- One of two arms of a guide handle, by which an operator steers a hanging load.
- Datum: the middle of a vertical foot plate. The rail leaves it rising at 4.5°, and distances run along the rail.
- A cross bar 25 mm in diameter passes through it at 1,250 mm and is welded in.
- On top, a valve bracket rests at 1,025 to 1,060. On the inner side, a 4 mm shelf sits at 1,130 to 1,230.
- Two hose clips go on the inner side at 300 and 800, 8 mm below the axis, with 4.8 mm tapping screws.
- Worst case, 500 N down on one grip: this rail gets 280 N at the cross bar, and some twist.
- 150 a year.

The load is a plain cantilever with some twist, which suits a closed square tube. Flat sides also suit the bracket, the shelf and the clips.

At the foot the moment is 280 N x 1,250 mm = 350 N m. A 40 x 40 x 2 tube takes it at 101 MPa and sinks about 12 mm at the bar. A 30 mm tube of the same wall would run at 193 MPa, too close to the 235 of S235 for a welded end.

The rail is sawn to 1,280 mm, which leaves 17 mm of tube beyond the bar's hole. The foot end is cut at 4.5°, so the rise is built in and the weld gap closes. The bar's hole is 25.5 mm through both sides. Two 3.7 mm holes in the inner wall take the clip screws.

The model, in CadQuery:

```python
"""Left rail."""

import math
import cadquery as cq

WELD_PLAY = 0.5
HANDLE_W, HANDLE_H, HANDLE_WALL = 40, 40, 2  # box tube, corner radius two walls
HANDLE_L = 1280
HANDLE_RISE = 4.5
BAR_D = 25
BAR_AT = 1250
HANDLE_CLIPS = (300, 800)
CLIP_SCREW_Z = -8

# along x; the start leans by HANDLE_RISE degrees with z
lean = HANDLE_H / 2 * math.tan(math.radians(HANDLE_RISE))
spare = 2 * HANDLE_W

tube = (
    cq.Workplane("XZ")
    .polyline([
        (-lean, -HANDLE_H / 2),
        (HANDLE_L, -HANDLE_H / 2),
        (HANDLE_L, HANDLE_H / 2),
        (lean, HANDLE_H / 2),
    ])
    .close()
    .extrude(HANDLE_W / 2, both=True)
    .edges("|X")
    .fillet(2 * HANDLE_WALL)
)
inside = (
    cq.Workplane("YZ", origin=(-spare, 0, 0))
    .rect(HANDLE_W - 2 * HANDLE_WALL, HANDLE_H - 2 * HANDLE_WALL)
    .extrude(HANDLE_L + 2 * spare)
    .edges("|X")
    .fillet(HANDLE_WALL)
)

side = cq.Workplane("XZ", origin=(0, HANDLE_W / 2, 0))
bar_hole = side.center(BAR_AT, 0).circle((BAR_D + WELD_PLAY) / 2).extrude(HANDLE_W + 10)
clip_holes = (
    cq.Workplane("XZ", origin=(0, HANDLE_W / 2, 0))
    .pushPoints([(x, CLIP_SCREW_Z) for x in HANDLE_CLIPS])
    .circle(3.7 / 2)
    .extrude(4)
)

result = tube.cut(inside).cut(bar_hole).cut(clip_holes)
```
